Behind the screen of a reception robot, one piece carries the electronics and anchors the cable harness.

Datum: the screen's centre, on the rear of the ledge that the piece lies on; y up, z to the rear.

- M3 screws pass through it into the screen's frame at x ±87, y ±40. It must not touch the display, which ends 3.8 ahead of the ledge's rear.
- Main board 146 x 100, centred, holes on 138 x 92, standing 8 off.
- Voice board 70 x 34, holes on 62 x 26, anywhere near the main board's top edge.
- Display ribbons come back at x 78, between y -20 and 20.
- The longest plug ends at z 52.6. Its lead needs 25 mm more before the harness, a flat bundle of 20 x 5 at x 0 below the main board, is tied. A tug there is 10 N.
- Keep off posts 9 across at (±60, 62) and (±66, -62).
- Boards weigh 0.2 kg; 1,000 a year.

Everything asked for hangs off one flat plane, so one bent sheet does it: aluminium 5052, 1.52 thick, cut by laser. At 1,000 a year a stamping die isn't worth it.

The web is 184 wide, lies on the ledge and never reaches the display. It has the four screw holes, four 4.2 holes for press-in standoffs under the main board, and a 44 x 6 slot at each side, one of which passes the ribbons. Three windows of 24 x 64 open its middle.

The top edge folds back as a shelf, 90 wide and 52 deep, and the voice board stands on top of it, which leaves the room below to the main board's plugs. The bottom edge folds into a 10 mm stiffener. The web is 102 high, which keeps it 6 mm from the posts, and both folds end at least 10 mm inboard of them.

A tongue 28 wide runs on from the stiffener to z 86. Notches at z 78 hold the cable tie, 25.4 behind the longest plug. Where the tongue leaves the stiffener, a 10 N tug gives 10 x 68 / 10.8 = 63 N/mm², about a third of yield.

CAD program (CadQuery, mm):

```python
"""Head bracket."""

import cadquery as cq

M3_HOLE = 3.4
CLINCH_HOLE = 4.2
SHEET_T = 1.52
BEND_R = 2
FRAME_SCREWS = (174, 80)
BRACKET, BRACKET_SLOT, SHELF, STIFFENER = (184, 109), (6, 44), (90, 52), 10
TONGUE, TIE_BACK, BUNDLE = (28, 86), 78, (20, 5)  # the harness is tied down on a tongue of the bracket, well behind its plugs
TIE_W = 3.6
MAIN_BOARD = (146, 100)
MAIN_SCREWS = (138, 92)
VOICE_SCREWS = (62, 26)
VOICE_BACK = 32


def corners(size):
    return [(i * size[0] / 2, j * size[1] / 2) for i in (-1, 1) for j in (-1, 1)]


def pair(pitch):
    return [-pitch / 2, pitch / 2]


RIBBON_X = MAIN_BOARD[0] / 2 + BRACKET_SLOT[0] - 1
BRACKET_WEB = BRACKET[1] - 2 * (BEND_R + SHEET_T)


def bracket_web():
    """The flat middle of the bracket: it lies on the face's ledge, clear of the display, and carries the main board."""
    windows = cq.Workplane("XY").rarray(34, 1, 3, 1).rect(24, 64).extrude(SHEET_T).edges("|Z").fillet(6)
    return (
        cq.Workplane("XY")
        .rect(BRACKET[0], BRACKET_WEB)
        .extrude(SHEET_T)
        .edges("|Z")
        .fillet(4)
        .cut(windows)
        .faces(">Z")
        .workplane(origin=(0, 0, 0))
        .rarray(2 * RIBBON_X, 1, 2, 1)
        .slot2D(BRACKET_SLOT[1], BRACKET_SLOT[0], 90)
        .cutThruAll()
        .pushPoints(corners(FRAME_SCREWS))
        .hole(M3_HOLE)
        .pushPoints(corners(MAIN_SCREWS))
        .hole(CLINCH_HOLE)
    )


def bent_flange(side, long):
    """A flange bent up from the web, with a short lap into it."""
    start, bend, y = side * (BRACKET_WEB / 2 - 1), side * BRACKET_WEB / 2, side * BRACKET[1] / 2
    inside = y - side * SHEET_T
    return (
        cq.Workplane("YZ")
        .moveTo(start, 0)
        .lineTo(bend, 0)
        .tangentArcPoint((y, BEND_R + SHEET_T), relative=False)
        .lineTo(y, long)
        .lineTo(inside, long)
        .lineTo(inside, BEND_R + SHEET_T)
        .tangentArcPoint((bend, SHEET_T), relative=False)
        .lineTo(start, SHEET_T)
        .close()
        .extrude(SHELF[0] / 2, both=True)
        .edges("|Y and >Z")
        .fillet(2)
    )


def tie_tongue():
    plane = cq.Workplane("XZ", origin=(0, -BRACKET[1] / 2, 0))
    notches = (
        plane.pushPoints([(x, TIE_BACK) for x in pair(BUNDLE[0] + TONGUE[0])])
        .rect(TONGUE[0], TIE_W + 1.4)
        .extrude(-SHEET_T)
        .edges("|Y")
        .fillet(0.5)
    )
    return (
        cq.Workplane("XZ", origin=(0, -BRACKET[1] / 2, 0))
        .center(0, (STIFFENER - 1 + TONGUE[1]) / 2)
        .rect(TONGUE[0], TONGUE[1] - STIFFENER + 1)
        .extrude(-SHEET_T)
        .edges("|Y and >Z")
        .fillet(3)
        .cut(notches)
    )


shelf = (
    bent_flange(1, SHELF[1])
    .copyWorkplane(cq.Workplane("XZ", origin=(0, BRACKET[1] / 2, VOICE_BACK)))
    .pushPoints(corners(VOICE_SCREWS))
    .circle(CLINCH_HOLE / 2)
    .cutBlind(SHEET_T)
)

bracket = bracket_web().union(shelf).union(bent_flange(-1, STIFFENER)).union(tie_tongue())

result = bracket
```
